Background: a drone's hub is a box of two plates, 37 mm apart. This one closes the top, and the electronics are reached through it.

Requirements, in mm from the hub centre, x forward:
- Holds six hinge blocks at 30°, 90° and so on, by M3 screws at radii 136 and 166, 12.5 either side of the arm's axis. Each arm brings 19 N·m in flight and up to 39 by hand, shared with the lower plate.
- Locates six side panels at 0°, 60° and so on: 28 × 2 tabs at radius 145.5, ±32 along the side.
- Screws to M3 standoffs at radius 137.5 (0°, 60° and so on), (0, ±55) and (±66, ±48.5).
- A flight controller and two straps hang through it from a hatch, within x ±53 and y ±39.5.
- M3 cap screws with 5.5 heads, at (±52.5, ±58.5), (±79.5, ±58.5) and (±66, ±78) on the plate below, must be reachable.
- 200 a year, used outdoors.

With the lower plate 37 mm away, an arm's 39 N·m arrives mostly as a push or pull of about 1 kN in the plane of the sheet. A 2 mm plate is enough for that. It is routed from phenolic laminate; a frame that flies needs carbon-epoxy to the same outline.

The central opening is a six-sided hole, 144 × 94 mm before its 6 mm corner radii. It passes the controller and straps yet stays inside the six inner standoffs, so these still tie plate to plate.

Twelve 6.5 mm holes let a 5.5 mm screw head and its driver through to the screws below. With the hatch off, the leg sockets can be changed without taking the hub apart.

The outline is a hexagon, 298 mm across flats, with 36 mm wide ears over the hinge blocks. Slots of 30.6 × 2.2 mm take the panels' tabs.

The model, in FreeCAD:

```python
"""Upper plate."""

import math
import FreeCAD as App
import Part
from FreeCAD import Vector

M3_CLEAR = 3.2
ARMS = 6
PITCH = 360 / ARMS
PLATE_T = 2
HUB_FLAT = 149
EAR_R, EAR_HALF, EAR_ROOT, EAR_ROUND = 170, 18, 57, 3
PANEL_R = 145.5
TAB_AT = 32
SLOT_L, SLOT_W = 30.6, 2.2
RIM_STANDOFF_R = 137.5
HATCH_STANDOFFS = [(0, 55), (0, -55), (66, 48.5), (-66, 48.5), (66, -48.5), (-66, -48.5)]
HATCH_ROUND = 6
OPENING = [(50, -47), (72, 0), (50, 47)]
ACCESS_D = 6.5  # driver and screw pass the upper plate to each socket
HINGE_R = 171
BLOCK_SCREWS = [(x, y) for x in (-5, -35) for y in (-12.5, 12.5)]
SOCKET_X, SOCKET_Y = 66, 62
FLANGE_HOLES = [(-13.5, -3.5), (13.5, -3.5), (0, 16)]


def turned(point, angle):
    """A point of the plane, turned about the origin."""
    p = App.Rotation(Vector(0, 0, 1), angle).multVec(Vector(point[0], point[1], 0))
    return (p.x, p.y) + tuple(point[2:])


SIDES = [k * PITCH for k in range(ARMS)]
EARS = [side + PITCH / 2 for side in SIDES]
RIM_STANDOFFS = [turned((RIM_STANDOFF_R, 0), side) for side in SIDES]
HINGE_SCREWS = [turned((HINGE_R + x, y), ear) for ear in EARS for x, y in BLOCK_SCREWS]
SOCKETS = [(side, x) for side in (0, 180) for x in (-SOCKET_X, SOCKET_X)]
SOCKET_SCREWS = [turned((x + u, SOCKET_Y + v), side) for side, x in SOCKETS for u, v in FLANGE_HOLES]
UPPER_HOLES = HINGE_SCREWS + RIM_STANDOFFS + HATCH_STANDOFFS


def rounded(corners):
    """A polygon whose corners are (x, y, radius)."""
    points = [Vector(x, y, 0) for x, y, radius in corners]
    bends = []
    for k, corner in enumerate(corners):
        here, radius = points[k], corner[2]
        back = (points[k - 1] - here).normalize()
        on = (points[(k + 1) % len(points)] - here).normalize()
        half = back.getAngle(on) / 2
        reach = radius / math.tan(half)
        crown = here + (back + on).normalize() * (radius * (1 / math.sin(half) - 1))
        bends.append((here + back * reach, crown, here + on * reach))
    edges = []
    for (start, crown, end), following in zip(bends, bends[1:] + bends[:1]):
        edges.append(Part.Arc(start, crown, end).toShape())
        edges.append(Part.LineSegment(end, following[0]).toShape())
    return Part.Face(Part.Wire(edges))


def both_sides(corners):
    """Corners on +x, followed by their mirror images."""
    return corners + [(-x, *rest) for x, *rest in reversed(corners) if x]


def hub_outline():
    ear = [turned((HUB_FLAT, EAR_ROOT, 2 * EAR_ROUND), -PITCH / 2), (EAR_R, -EAR_HALF, EAR_ROUND),
           (EAR_R, EAR_HALF, EAR_ROUND), turned((HUB_FLAT, -EAR_ROOT, 2 * EAR_ROUND), PITCH / 2)]
    return rounded([turned(corner, angle) for angle in EARS for corner in ear])


def hatch_opening():
    """It lies within the inner standoffs, which tie the two plates together beside the sockets."""
    return rounded(both_sides([(x, y, HATCH_ROUND) for x, y in OPENING]))


def drilled(points, diameter, depth):
    """Round cutters standing on the plane."""
    return [Part.makeCylinder(diameter / 2, depth, Vector(x, y, 0)) for x, y in points]


def tab_slots():
    """The two slots of one side."""
    r = SLOT_W / 2
    slots = []
    for y in (-TAB_AT, TAB_AT):
        low, high = y - SLOT_L / 2 + r, y + SLOT_L / 2 - r
        a, b = Vector(PANEL_R + r, low, 0), Vector(PANEL_R + r, high, 0)
        c, d = Vector(PANEL_R - r, high, 0), Vector(PANEL_R - r, low, 0)
        slots.append(Part.Face(Part.Wire([
            Part.LineSegment(a, b).toShape(),
            Part.Arc(b, Vector(PANEL_R, high + r, 0), c).toShape(),
            Part.LineSegment(c, d).toShape(),
            Part.Arc(d, Vector(PANEL_R, low - r, 0), a).toShape(),
        ])))
    return slots


thickness = PLATE_T
up = Vector(0, 0, thickness)
holes = drilled(UPPER_HOLES, M3_CLEAR, thickness)
openings = drilled(SOCKET_SCREWS, ACCESS_D, thickness) + [hatch_opening().extrude(up)]
slots = [slot.rotated(Vector(0, 0, 0), Vector(0, 0, 1), side).extrude(up)
         for side in SIDES for slot in tab_slots()]

plate = hub_outline().extrude(up)
result = plate.cut(slots + openings + holes)
Part.show(result)
```
